- Job: carries charging current from a mower's dock to a flat metal plate on the parked mower.
- Datum: the axis of an M4 screw under the dock's arm. The part is clamped between a brass face, 8 mm across, above and a 9 mm washer below.
- Two plastic cheeks, 6 to 12 mm ahead of the axis, leave a slot 2.2 mm wide. Its middle lies 3.2 mm to one side.
- The plate is level, 12.9 mm below the brass face. It reaches from 50 to 82 mm ahead of the axis and is centred on the slot.
- The mower backs in from ahead at 0.5 m/s, and leaves the same way.
- Current 1.8 A. Force about 6 N, and some contact must remain when the mower stands 3 mm lower.
- Outdoors, wet, with grass dust. 60,000 a year.

The part has to be conductor and spring at once, and stay clean in the rain. One piece of 2 mm hard-drawn stainless 304 wire does this, bent on a wire former.

A three-quarter eye goes round the screw, so the wire cannot slip out if the screw loosens. Its straight start lies in the slot, which stops it turning. From there it slopes down at 12° and touches the plate 68.5 mm ahead of the screw.

That length keeps the spring soft: 3 × 190,000 × 0.785 / 68.5³ = 1.4 N/mm. A mower that stands 3 mm lower therefore still gets about 2 N of the 6. Bending stress at the screw is 6 × 68.5 / 0.785 = 520 MPa, which hard-drawn wire bears. The wire is overbent in manufacture, so that it reaches this shape under load.

Beyond the contact the end turns up at 45° and rises almost 9 mm, so an arriving plate slides under it.

The part in build123d (millimetres):

```python
"""Dock contact. A wire spring: an eye that its screw cannot leave, a slope down to the charging plate, and a lead-in."""

import math
from build123d import *

LIFT = 6.0  # the dock's floor, which the wheels stand on
HOUSING_TOP_Z = 157
CHARGE_T = 0.8
CHARGE_RECESS = 0.5
CHARGE_FIELD_Z = HOUSING_TOP_Z + 1
INSERT_FLANGE = (8, 0.8)
HOOD_Z = (178, 192, 203)
WIRE_D = 2
WIRE_EYE_R = 3.2
WIRE_EYE_TURN = 270
WIRE_R = 6
WIRE_DIP = 12
WIRE_RISE = 45
CONTACT_Z = HOOD_Z[0] - INSERT_FLANGE[1]
WIRE_DROP = CONTACT_Z - WIRE_D - (CHARGE_FIELD_Z - CHARGE_RECESS + CHARGE_T + LIFT)
WIRE_RUNS = 16, (WIRE_DROP - 2 * WIRE_R * (1 - math.cos(math.radians(WIRE_DIP)))) / math.sin(math.radians(WIRE_DIP)), 10

with BuildPart() as contact:
    with BuildLine() as path:
        last = CenterArc((0, 0), WIRE_EYE_R, 270 - WIRE_EYE_TURN, WIRE_EYE_TURN)
        for run, angle in zip(WIRE_RUNS, (-WIRE_DIP, WIRE_DIP + WIRE_RISE, 0)):
            last = Line(last @ 1, last @ 1 + last % 1 * run)
            if angle:
                pivot = Axis(last @ 1 + (last % 1).cross(Vector(0, 1, 0)) * math.copysign(WIRE_R, angle), (0, -1, 0))
                last = ThreePointArc(*(Vector(Vertex(last @ 1).rotate(pivot, angle * part)) for part in (0, 0.5, 1)))
    with BuildSketch(Plane(path.wire() @ 0, z_dir=path.wire() % 0)):
        Circle(WIRE_D / 2)
    sweep(path=path.wire())

result = contact.part
```
